A round steel terminal box on an outdoor magnet is closed by a flat lid that must keep out hosed water (IP56) and be opened now and then for a cable change. The lid lands on a thin outer rim and leaves a gap of 2.3 mm over a flat seat, 123 mm in outer diameter and 99 mm in bore; three M6 bolts pass through the seat on a 113 mm circle, at 47°, 167° and 287° from the cable outlet. The seal is wanted for 200 boxes a year and sits near a plate that may reach 107 °C.

EPDM stands weather and this heat, and a flat ring can be cut from 3 mm sheet without a mould. In the 2.3 mm gap it is squeezed by 0.7 mm, or 23%, enough to seal without crushing it at each closing.

The ring is 122 mm outside, so it drops into its seat with 0.5 mm to spare all round, and its bore matches the box at 99 mm.

Plain bolt holes would leave thin, weak slivers of rubber at the outer edge. Instead, 6.6 mm notches run in from outside and end round the bolts. An unbroken band 3.7 mm wide remains inside each bolt, so water that creeps down a thread is still outside the seal. The bolts go in after the lid, so they don't locate the ring: the rim round the seat centres it, and it is turned by hand until its notches lie over the tapped holes before the lid goes on.

The model, in FreeCAD:

```python
"""Gasket."""

import FreeCAD as App
import Part
from FreeCAD import Vector

BOX_D = 127
BOX_WALL = 14
LID_TURN = 47
LID_BOLTS = 3
GASKET_D = 122
GASKET_T = 3
BOLT_CIRCLE, BOX_BORE = BOX_D - BOX_WALL, BOX_D - 2 * BOX_WALL
M6_CLEAR = 6.6

# notches round the bolts
bolt = Vector(BOLT_CIRCLE / 2, 0, 0)
notch = Part.makeCylinder(M6_CLEAR / 2, GASKET_T, bolt).fuse(
    Part.makeBox(M6_CLEAR, M6_CLEAR, GASKET_T, bolt - Vector(0, M6_CLEAR / 2, 0))
)
notches = [
    notch.rotated(Vector(0, 0, 0), Vector(0, 0, 1), LID_TURN + i * 360 / LID_BOLTS)
    for i in range(LID_BOLTS)
]

ring = Part.makeCylinder(GASKET_D / 2, GASKET_T).cut(
    Part.makeCylinder(BOX_BORE / 2, GASKET_T)
)
result = ring.cut(notches).removeSplitter()
Part.show(result)
```
